The mouth of a 15 kV rubber connector needs an earthed end piece that closes over the bushing's collar. Measure from the joint face with the connector's head, positive toward the bushing.

1. The head is 63 mm across at the joint. Its rebate is 58.6 mm in bore and 12 mm deep, and the insulation beyond the rebate is 57 mm across.
2. The collar is 48.5 mm across. It is to be gripped and sealed between 26 and 34 mm.
3. Insulating rubber will fill the inside up to 26 mm. A live sleeve, 38 mm across, ends inside the head at -12 mm.
4. The piece is part of the earthed screen, so it must conduct into the head through the joint.
5. It is pushed on and pulled off by hand or stick, and may stand in water.
6. Quantity: 20,000 a year.

The grip needs stretch and the screen needs conduction, so the piece is conductive EPDM. Its bore is 47 mm, 1.5 mm under the collar, with a 3.5 mm wall around it and a rounded edge at the mouth.

A 12 mm spigot fills the head's rebate and is bonded there with conductive cement. The lap is π × 58.6 × 12 = 2200 mm². The spigot thins to 0.8 mm at its end, where it lies flush with the 57 mm bore, so the screen has no step facing the live sleeve. From there the inside closes slowly to 53 mm, then through an 8 mm radius to the collar's bore. The earthed surface thus nears the bushing only well past the sleeve's end.

It is injection moulded in a tool that parts square to the axis, at the edge of the 1.5 mm groove beside the joint. That keeps flash off the sealing bore.

CAD program (build123d, mm):

```python
"""Cuff. The joint face is at x = -50 and the bushing lies toward -x, so a place in the brief is -50 - x."""

from build123d import *

WALL = 3
HEAD_D = 63
SEAM_X, SEAM_W, SEAM_DEPTH = -50, 1.5, 1.5
CUFF_X, CUFF_D, FLARE_X, LAND_X = -84, 54, -63, -55
SPIGOT, SPIGOT_LIP = 12, 0.8  # length of the lap in the head's rebate, and its thickness at the end, flush with the head's bore; vulcanised in with conductive cement
HEAD_BORE = HEAD_D - 2 * WALL
BUSHING_COLLAR = 48.5
STRETCH = 1.5
CUFF_BORE = BUSHING_COLLAR - STRETCH


def outline(*corners):
    """A flat outline; a third number rounds that corner."""
    with BuildSketch() as sketch:
        Polygon(*[c[:2] for c in corners], align=None)
        for x, y, radius in (c for c in corners if len(c) == 3):
            fillet(sketch.vertices().sort_by_distance((x, y, 0))[0], radius)
    return sketch.sketch


def revolved(axis, *corners):
    """An outline in x and z, turned about the axis."""
    with BuildPart() as part:
        with BuildSketch(Plane.XZ):
            add(outline(*corners))
        revolve(axis=axis)
    return part.part


CUFF_INSIDE = [(SEAM_X + SPIGOT, HEAD_BORE / 2), (LAND_X, HEAD_BORE / 2 - WALL + 1), (FLARE_X, CUFF_BORE / 2, 8)]

groove_x, groove_r = SEAM_X - SEAM_W, HEAD_D / 2 - SEAM_DEPTH

result = revolved(Axis.X, *CUFF_INSIDE, (CUFF_X, CUFF_BORE / 2, 1), (CUFF_X, CUFF_D / 2, 0.5),
                (FLARE_X, CUFF_D / 2, 4), (LAND_X, HEAD_D / 2, 3), (groove_x, HEAD_D / 2, 0.5), (groove_x, groove_r),
                (SEAM_X, groove_r), (SEAM_X, HEAD_BORE / 2 + SPIGOT_LIP), (SEAM_X + SPIGOT, HEAD_BORE / 2 + SPIGOT_LIP))
```
